Tapered bearings on a reducer's crankshafts need their preload set at assembly. One adjusting piece per crank takes up the tolerance of the stack.

Requirements:
- Fit in a 26 mm bore between the back of a bearing cup and a standard internal circlip, 1.2 mm thick.
- The cup's face runs from 20.8 to 26 mm in diameter. The circlip covers the bore's edge inward to about 21.6 mm at its back, but only to about 23.5 mm beside its lugs, and is open between them.
- Pass up to 2.5 kN of axial force from cup to circlip.
- Cover a measured gap anywhere from 0.58 to 1.38 mm, 0.98 mm being nominal, to within hundredths. It is measured without load, with the circlip against the outer flank of its groove.
- Be 0.02 mm thicker than that gap, which sets the preload.
- Stay clear of the turning bearing parts inside the cup.
- Supply 20,000 a year, each matched to its own unit.

The gap differs from unit to unit, so the part is a ring that starts thick and is ground to its own gap plus the 0.02 mm of preload. It is blanked from 1.5 mm hardened strip, which covers the whole range up to 1.4 mm. The nominal piece finishes at 1 mm.

The outside is 25.8 mm, an easy drop into the bore. The 21.2 mm hole is a little wider than the cup's own opening, so nothing overhangs the turning parts. Between them lies a face of 170 mm². The circlip touches about 115 mm² of it, and 2.5 kN presses there with only 22 MPa. Strength therefore decides little. Spring steel is chosen because it comes as hard, flat strip that grinds cleanly to hundredths and needs no heat treatment after blanking.

The part in build123d (millimetres):

```python
"""Crank spacer."""

from build123d import *

CRANK_SPACER_D, CRANK_SPACER_BORE, CRANK_SPACER_T = 25.8, 21.2, 1  # ground to between 0.6 and 1.4, to suit the measured stack
BELOW = (Align.CENTER, Align.CENTER, Align.MAX)

with BuildPart() as spacer:
    Cylinder(CRANK_SPACER_D / 2, CRANK_SPACER_T, align=BELOW)
    Hole(CRANK_SPACER_BORE / 2)

result = spacer.part
```
